In a hand-charged circuit breaker, this link makes a gear sector turn exactly as the operating handle does, through 90°.

Handle and sector pivot at the same height, 124.8 mm apart. Each has a 7.95 mm crank pin at 31 mm radius, which starts 48° above the rearward horizontal and swings up and forward. The link joins the pins. At the handle it runs between two levers 5.3 mm apart; the sector's pin has a journal 4.4 mm long. At the end of the pull the line between the pins is 20.7 mm above the pivots, whose hubs are 18 mm in diameter.

The link also holds a 5 mm pressed-in pin for the return spring, 15 mm behind the front crank pin and 5 mm above it. The spring pulls rearward with 26 to 63 N.

A 250 N pull at 209 mm against the end stop puts 250 × 209 / 20.7 = 2.5 kN of tension in the link. Slammed home, it sees 2.3 kN of compression. Make 2,000 a year.

Equal cranks and a link as long as the distance between pivots form a parallelogram, so the eyes are 124.8 mm apart and the sector copies the handle one to one.

The link is a straight flat strip, 16 mm wide and 4 mm thick. At the end of the pull its lower edge passes 20.7 - 8 - 9 = 3.7 mm above the hubs, so it needs no crank or waist. The 4 mm fit the gap of 5.3 mm and the journal of 4.4 mm with play.

The eyes are the weakest section: 2.5 kN / (7.95 × 4 mm) = 79 MPa, low for S355. In compression a strip of this length and thickness would buckle at about 11 kN, against 2.3 kN.

A small lug rises from the upper edge and leaves 3.5 mm of steel round the spring pin's hole. The outline is laser-cut, the eyes are reamed to 8.05 mm, and the link is zinc-plated.

The model, in FreeCAD:

```python
"""Handle link."""

import math
import FreeCAD as App
import Part
from FreeCAD import Vector

O = Vector(0, 0, 0)


def polar(radius, angle, about=O):
    return about + Vector(radius * math.cos(math.radians(angle)), radius * math.sin(math.radians(angle)), 0)


def heading(start, end):
    return math.degrees(math.atan2(end.y - start.y, end.x - start.x))


PLAY = 0.05
PIN_D = 8
HANDLE = Vector(2, 110, 0)
MODULE = 2
SECTOR_TEETH = 44
PINION_TEETH = 18
CAMSHAFT = Vector(184, 134, 0)
MESH_SPAN = MODULE * (SECTOR_TEETH + PINION_TEETH) / 2
MESH = math.degrees(math.asin((CAMSHAFT.y - HANDLE.y) / MESH_SPAN))
SECTOR = polar(-MESH_SPAN, MESH, CAMSHAFT)
HANDLE_LINK_T = 4
LINK_LUG = Vector(15, 5, 0)
END_R = 8
LUG_R = 6
BLEND_R = 3


def arc(centre, radius, start, end):
    """Arc from one angle to another, by way of the angle midway."""
    return Part.Arc(
        polar(radius, start, centre),
        polar(radius, (start + end) / 2, centre),
        polar(radius, end, centre),
    ).toShape()


def holes(part, places, diameter, depth):
    for place in places:
        part = part.cut(Part.makeCylinder(diameter / 2, depth, place))
    return part


span = SECTOR.x - HANDLE.x
far_end = Vector(span, 0, 0)

# The lug is tied to the round end at the front eye by their upper tangent
tangent = heading(O, LINK_LUG) + math.degrees(math.acos((END_R - LUG_R) / LINK_LUG.Length))

# Rounds the sharp inside corner between lug and bar, as the cutter leaves it
blend_y = END_R + BLEND_R
blend_x = LINK_LUG.x + math.sqrt((LUG_R + BLEND_R) ** 2 - (blend_y - LINK_LUG.y) ** 2)
blend = Vector(blend_x, blend_y, 0)

outline = Part.Wire([
    arc(O, END_R, tangent, 270),
    Part.makeLine(polar(END_R, 270), polar(END_R, 270, far_end)),
    arc(far_end, END_R, -90, 90),
    Part.makeLine(polar(END_R, 90, far_end), polar(BLEND_R, -90, blend)),
    arc(blend, BLEND_R, -90, heading(blend, LINK_LUG)),
    arc(LINK_LUG, LUG_R, heading(LINK_LUG, blend), tangent),
    Part.makeLine(polar(LUG_R, tangent, LINK_LUG), polar(END_R, tangent)),
])

link = Part.Face(outline).extrude(Vector(0, 0, HANDLE_LINK_T))
link = holes(link, [O, far_end], PIN_D + PLAY, HANDLE_LINK_T)
link = holes(link, [LINK_LUG], 5, HANDLE_LINK_T)

result = link
Part.show(result)
```
